This is the spring that carries a walker of up to 113 kg over the toe of a prosthetic foot. Positions in mm are from the ankle bolt's axis, x forward.

- Clamped between flat faces 50.8 wide, from x = -15 to x = 13, by an M10 bolt on the axis and M5 screws at (0, ±16.5). Two 4 mm dowels at (-7.5, ±14.5) locate it.
- Above it, a rigid keel falls away from x = 13 on a 115 radius to x = 56, then flattens out and ends at x = 64. The spring may lean on it from a normal step on.
- The toe's underside is flat and lies 33 below the upper clamping face.
- Load: upward at x = 144. At 1,330 N the tip gives at least 10; at 4,880 N the spring must hold.
- Room: to x = 180, and 75 wide.
- 2,000 a year, worn wet.

Alone, a leaf that holds 4,880 N would have to be 7.6 mm thick, and its tip would lift only about 6 mm at a step. This one is 6 mm thick at the clamp and lifts 12 to 13 mm. Its arch has a 98 mm radius on top, which leaves 1.5 mm to the keel at x = 56, so it begins to lean on the keel at about a normal step.

Over that bearing the leaf is 6.6 mm thick: 4,880 × 88 / 369 = 1,160 MPa, against about 1,300 for the lay-up. At 6 mm it would be 1,410. Towards the toe the moment drops, and the leaf thins to 5 mm. It widens to 67 mm at the ball for a broader base.

About 70% of the plies are lengthwise carbon tape, most of it close under the face cloth, where bending is highest. The leaf is cured in a heated matched tool and drilled in a jig. Its edges are rounded to 1.2 mm.

The model, in CadQuery:

```python
"""Toe spring."""

from math import cos, radians, sin
import cadquery as cq

WIDTH = 50.8                # spring, keel and clamp plate, at the clamp
SCREW_Y = 16.5
BOLT_HOLE, SCREW_HOLE = 11, 5.5
SCREW_ROW = [(0, SCREW_Y), (0, -SCREW_Y)]
DOWEL_X, DOWEL_Y = -7.5, 14.5
DOWEL_SLIP = 4.05
DOWEL_ROW = [(DOWEL_X, DOWEL_Y), (DOWEL_X, -DOWEL_Y)]
CLEARANCE_HOLES = [((0, 0), BOLT_HOLE), *((place, SCREW_HOLE) for place in SCREW_ROW)]
LAMINATE_HOLES = [*CLEARANCE_HOLES, *((place, DOWEL_SLIP) for place in DOWEL_ROW)]
CLAMP_L = 30
CLAMP_CORNER = 3
EDGE_BREAK = 0.3
SPRING_T, TOE_T, SPRING_EDGE = 6, 5, 1.2
RAMP_T = 6.6                # three short plies in the core thicken the leaf where it bends over the keel's nose
ROOT_X = 13                 # the arch begins
ARCH_R = 98                 # of its top
RAMP_ANGLE, ROCKER_R, SOLE_DROP = 24, 85, 27
WAIST_X, FLARE_X = 71, 98   # the flare begins, and turns from hollow to round
BALL_X, BALL_W, TOE_X = 119, 67, 162
RUN_ON = 15                 # side profiles run on past the ends of their pieces


def sole_line(share):
    """The points of the spring's side profile, run on past both ends: share 0 is its underside, 1 its top."""
    lift, toe, ramp = share * SPRING_T, share * TOE_T - SOLE_DROP, radians(RAMP_ANGLE)
    arch, rocker = ARCH_R - (1 - share) * (SPRING_T + (RAMP_T - SPRING_T) / (1 - cos(ramp))), ROCKER_R + lift
    straight = (lift - toe - (arch + rocker) * (1 - cos(ramp))) / sin(ramp)
    root = (ROOT_X, lift)
    down = (ROOT_X + arch * sin(ramp), lift - arch * (1 - cos(ramp)))
    slope = (down[0] + straight * cos(ramp), down[1] - straight * sin(ramp))
    ball = (slope[0] + rocker * sin(ramp), toe)
    return [(-CLAMP_L / 2 - RUN_ON, lift), root, down, slope, ball, (TOE_X + RUN_ON, toe)]


def toe_spring_moulding():
    """The spring as it leaves its tool: side profile, plan outline, rounded edges."""
    flare_y = (WIDTH + (BALL_W - WIDTH) * (FLARE_X - WAIST_X) / (BALL_X - WAIST_X)) / 2
    under, over = sole_line(0), sole_line(1)
    side = (
        cq.Workplane("XZ")
        .moveTo(*under[0])
        .lineTo(*under[1])
        .tangentArcPoint(under[2], relative=False)
        .lineTo(*under[3])
        .tangentArcPoint(under[4], relative=False)
        .lineTo(*under[5])
        .lineTo(*over[5])
        .lineTo(*over[4])
        .tangentArcPoint(over[3], relative=False)
        .lineTo(*over[2])
        .tangentArcPoint(over[1], relative=False)
        .lineTo(*over[0])
        .close()
        .extrude(BALL_W, both=True)
    )
    plan = (
        cq.Workplane("XY")
        .moveTo(-CLAMP_L / 2, -WIDTH / 2)
        .lineTo(WAIST_X, -WIDTH / 2)
        .tangentArcPoint((FLARE_X, -flare_y), relative=False)
        .tangentArcPoint((BALL_X, -BALL_W / 2), relative=False)
        .ellipseArc(TOE_X - BALL_X, BALL_W / 2, -90, 90)
        .tangentArcPoint((FLARE_X, flare_y), relative=False)
        .tangentArcPoint((WAIST_X, WIDTH / 2), relative=False)
        .lineTo(-CLAMP_L / 2, WIDTH / 2)
        .close()
        .extrude(2 * SOLE_DROP, both=True)
        .edges("|Z").edges("<X").fillet(CLAMP_CORNER)
    )
    # the outlines of the top and the underside, without the seams between tangent faces
    return (
        side.intersect(plan)
        .edges("(not (|Y or |Z)) or (|Y and <X)")
        .fillet(SPRING_EDGE)
    )


spring = toe_spring_moulding()
for place, d in LAMINATE_HOLES:
    spring = (
        spring.copyWorkplane(cq.Workplane("XY", origin=(0, 0, SPRING_T)))
        .pushPoints([place])
        .cskHole(d, d + 2 * EDGE_BREAK, 90)
    )

result = spring
```
